The core carries the soft bristle mat of one half of a pool robot's brush. Take one end as zero.

The mat is a slit sleeve, 126 mm long with a 56 mm bore. At its slit it has barbed tabs, 20 mm long, centred at 25, 63 and 101. Each pair of tabs is 5.9 mm wide together at the neck, and its barbs, 7.9 mm across, catch 3.4 mm below the top of the mat's bore. The owner presses them in and pulls them out by hand, with the brush still in the machine.

A cap plugs into each end. Its spigot is 50.1 mm across and 7 mm long, with a key 5.7 mm wide that runs 4.5 mm in and stands 1.8 mm proud. The caps drive the core with up to 1.4 N m if the brush jams. It turns at 150 rpm in chlorinated water with sand, and floods through the caps. Quantity: 60,000 a year.

Caps and mat ask for a plain tube, 56 mm outside and 50 mm inside. PVC tube doesn't mind chlorine, and only needs sawing to 126 mm and milling. Standard pipe goes from 50 to 63 mm, so this size is extruded to order; 60,000 cores take 7.6 km a year, which is worth a die. A moulded core would need draft along its length, and then one cap would fit loosely.

The barbs catch up to 3.95 mm beside the slot's middle, where the round bore has dropped from 25 to 24.69 mm above the axis. Their tops lie at 28 - 3.4 = 24.6 mm, so they clear the 3 mm wall by only 0.09 mm. Under a slightly thicker wall the soft tabs stretch, so they snap in and hold. Three slots, 6 mm wide and 26 mm long over their round ends, take the tabs. The straight part is 20 mm, the tabs' full length.

Each end has a keyway of the same 6 mm width, 8 mm deep with a round bottom. Keyways and slots lie in one line, so one cutter mills all five without turning the tube. Between keyway and first slot 4 mm of wall remains.

If one key takes the whole jam torque, it presses with 1,430 / 25.9 = 55 N on about 8 mm², or 7 MPa, which PVC bears easily.

The model, in CadQuery:

```python
"""Brush core."""

import cadquery as cq

BRUSH_CORE = 56
CORE_WALL = 3
BRUSH_LONG = 126
KEY_WIDE, KEY_LONG = 6, 5  # keyways for the caps: width, and depth of the straight part
TAB_LONG = 20
TABS = [BRUSH_LONG / 2 + 38 * k for k in (-1, 0, 1)]

core = (
    cq.Workplane("XY")
    .circle(BRUSH_CORE / 2)
    .circle(BRUSH_CORE / 2 - CORE_WALL)
    .extrude(BRUSH_LONG)
)
keyways = (
    cq.Workplane("YZ")
    .pushPoints([(0, 0), (0, BRUSH_LONG)])
    .slot2D(2 * KEY_LONG + KEY_WIDE, KEY_WIDE, 90)
    .extrude(BRUSH_CORE)
)
tabs = (
    cq.Workplane("YZ")
    .pushPoints([(0, z) for z in TABS])
    .slot2D(TAB_LONG + KEY_WIDE, KEY_WIDE, 90)
    .extrude(BRUSH_CORE)
)

result = core.cut(keyways).cut(tabs)
```
